Users push their horns onto this shaft, with up to 50 N, and it brings them as much as 0.26 N m from a micro servo's last gear. Heights are from the shaft's lower end, which rests on a washer of 2.2 mm outside diameter: the steel gear surrounds it from 0 to 4.8 mm with a 2.8 mm bore, a hardened 1.48 mm axle must be held in it up to 2.92 mm, the case ends at 5.22 mm round a 4.1 mm hole, and the tip stands at about 8.2 mm. The horns have a 20-tooth spline of 3.95 mm outside diameter and an M2 centre screw; indoor use, 100,000 a year.

Brass rod can be drawn with the 20-tooth spline already on it, so nothing is cut but diameters and holes. The spline is left at full size over the top 2.3 mm, with both ends chamfered to guide the horn. Below it, a 3.5 mm neck passes through the case and forms a shoulder on the gear.

The seat is 2.825 mm across, 0.025 mm tight in the gear over 4.6 mm, after the chamfers. At a friction of 0.15 it needs about 31 MPa of pressure to carry the jam torque. The M2 thread is 3.6 mm deep and ends just inside the seat, where the ring of brass is thinnest: 260/3.3 = 79 MPa in shear, less than half of what hard-drawn brass yields at. The axle's bore comes up from below, 0.015 mm tight, and meets the thread's drill hole, so air can escape as the axle goes in.

The model, in OpenSCAD:

```openscad
// Output shaft. Cut from drawn spline rod and pressed into the output gear

$fn = 96;
eps = 0.01;

DECK_TOP = 16.1;
THRUST_H = 0.1;
RUNNING_PLAY = 0.02;
GEAR_PLAY = 0.08;
WHEEL_GAP = 0.4;
LEAD_IN = 0.1;
STAKE_T = 0.1;
WHEEL_T = [0.6, 0.8, 1.3];
SPLINE_TIP = 28.5;
SPLINE_D = 3.95;
SPLINE_L = 2.3;
SPLINE_CHAMFER = 0.25;
SPLINE_TEETH = 20;
SPLINE_ROOT = 3.55;
FLUTE_R = 0.25;
NECK_D = 3.5;
HORN_THREAD = 2;
HORN_MOUTH = 2.4;
HORN_DEPTH = 3.6;
HORN_DRILL = 1.6;
HORN_DRILL_DEPTH = 5.2;
OUTPUT_Z = DECK_TOP + THRUST_H + STAKE_T + WHEEL_T[0] + WHEEL_T[1] + WHEEL_T[2] + 3 * WHEEL_GAP + GEAR_PLAY;
OUTPUT_L = SPLINE_TIP - OUTPUT_Z;
OUTPUT_GEAR_L = 4.8;
OUTPUT_BORE = 2.8;
OUTPUT_GRIP = 0.025;
AXLE_BORE = 1.5;
AXLE_GRIP = 0.015;
AXLE_D = AXLE_BORE - RUNNING_PLAY;

spline_z = OUTPUT_L - SPLINE_L;
seat = (OUTPUT_BORE + OUTPUT_GRIP) / 2;
tip = SPLINE_D / 2;

module spline_outline() {
    difference() {
        circle(d = SPLINE_D);
        for (i = [0 : SPLINE_TEETH - 1])
            rotate(i * 360 / SPLINE_TEETH)
                translate([SPLINE_ROOT / 2 + FLUTE_R, 0])
                    circle(r = FLUTE_R);
    }
}

module blank() {
    rotate_extrude()
        polygon([
            [0, 0],
            [seat - LEAD_IN, 0],
            [seat, LEAD_IN],
            [seat, OUTPUT_GEAR_L],
            [NECK_D / 2, OUTPUT_GEAR_L],
            [NECK_D / 2, spline_z + NECK_D / 2 - tip],
            [tip + LEAD_IN, spline_z + LEAD_IN],
            [tip + LEAD_IN, OUTPUT_L - SPLINE_CHAMFER - LEAD_IN],
            [tip - SPLINE_CHAMFER, OUTPUT_L],
            [0, OUTPUT_L]
        ]);
}

module horn_hole() {
    translate([0, 0, OUTPUT_L - HORN_DEPTH])
        cylinder(h = HORN_DEPTH + eps, d = HORN_THREAD);
    translate([0, 0, OUTPUT_L - HORN_MOUTH / 2])
        cylinder(h = HORN_MOUTH / 2 + eps, r1 = 0, r2 = HORN_MOUTH / 2 + eps);
    translate([0, 0, OUTPUT_L - HORN_DRILL_DEPTH])
        cylinder(h = HORN_DRILL_DEPTH + eps, d = HORN_DRILL);
    // the drill's point
    translate([0, 0, OUTPUT_L - HORN_DRILL_DEPTH - 2 * LEAD_IN])
        cylinder(h = 2 * LEAD_IN, r1 = HORN_DRILL / 2 - 2 * LEAD_IN * tan(70), r2 = HORN_DRILL / 2);
}

// the axle's seat
module axle_hole() {
    mouth = AXLE_D / 2 + LEAD_IN;
    translate([0, 0, -eps])
        cylinder(h = OUTPUT_L + 2 * eps, d = AXLE_D - AXLE_GRIP);
    translate([0, 0, -eps])
        cylinder(h = mouth + eps, r1 = mouth + eps, r2 = 0);
}

difference() {
    intersection() {
        blank();
        translate([0, 0, -eps])
            linear_extrude(OUTPUT_L + 2 * eps)
                spline_outline();
    }
    horn_hole();
    axle_hole();
}
```
